- Blocks the channel between a cooling fan and the side wall of a power supply, so that air does not run back round the fan. The fan builds up 450 Pa at most.
- Heights are from the case's underside; the inside runs from 0.8 to 39.4 mm.
- Fan: flat side face, 40 mm high and 28 mm long.
- Wall: 10.15 mm from the fan. A latch spring narrows this to 9.35 mm, its rivet heads to 8.35 mm, and the lid's lip to 9.3 mm below height 10.
- The spring is riveted beside the fan's intake end. When the latch is released, it bends toward the fan, by about 1.4 mm at the outlet end, and must stay free to do so.
- Two mains leads, 2.4 mm thick, cross side by side at height 22 and must be held there, with one piece above and one below.
- Low-voltage sleeves up to 3.4 mm thick run along the floor.
- Air up to about 60 °C, beside mains wiring.
- 200,000 a year, two per module.

The gap varies from 8.35 to 10.15 mm, so the filler has to give. Self-adhesive, flame-retardant foam 10 mm thick is squeezed by the spring, rivets and lip, and nearly touches the bare wall. The upper pad sticks to the fan's flat side before the fan goes in; the lower one follows once the mains leads are laid.

Each pad is 16 mm high. With 2.4 mm between the two for the mains leads, they cover heights 4.8 to 20.8 mm and 23.2 to 39.2 mm. The 4 mm left at the floor passes the sleeves and leaks a little air.

A length of 10 mm along the fan is enough to stick and seal, and uses less foam than the full 28 mm. The pads lie at the fan's intake end, over the spring's riveted root, and leave the rest of the spring free to bend. The outline is a plain rectangle with 0.5 mm corners, cut with a steel-rule die, so one part serves both places.

The model, in FreeCAD:

```python
"""Baffle pad.

x points up in the case, from the pad's middle, which is at height 12.8 (lower pad) or 31.2 (upper pad).
y = 0 is the fan's intake end; z = 0 is the face stuck to the fan, and z points to the wall.
"""

import FreeCAD as App
import Part
from FreeCAD import Vector

BAFFLE_L = 10
BAFFLE_R = 0.5
PAD_T, PAD_H = 10, 16

pad = Part.makeBox(PAD_H, BAFFLE_L, PAD_T, Vector(-PAD_H / 2, -BAFFLE_L, 0))
upright = [e for e in pad.Edges if abs(e.tangentAt(e.FirstParameter).z) > 0.99]
result = pad.makeFillet(BAFFLE_R, upright)

Part.show(result)
```
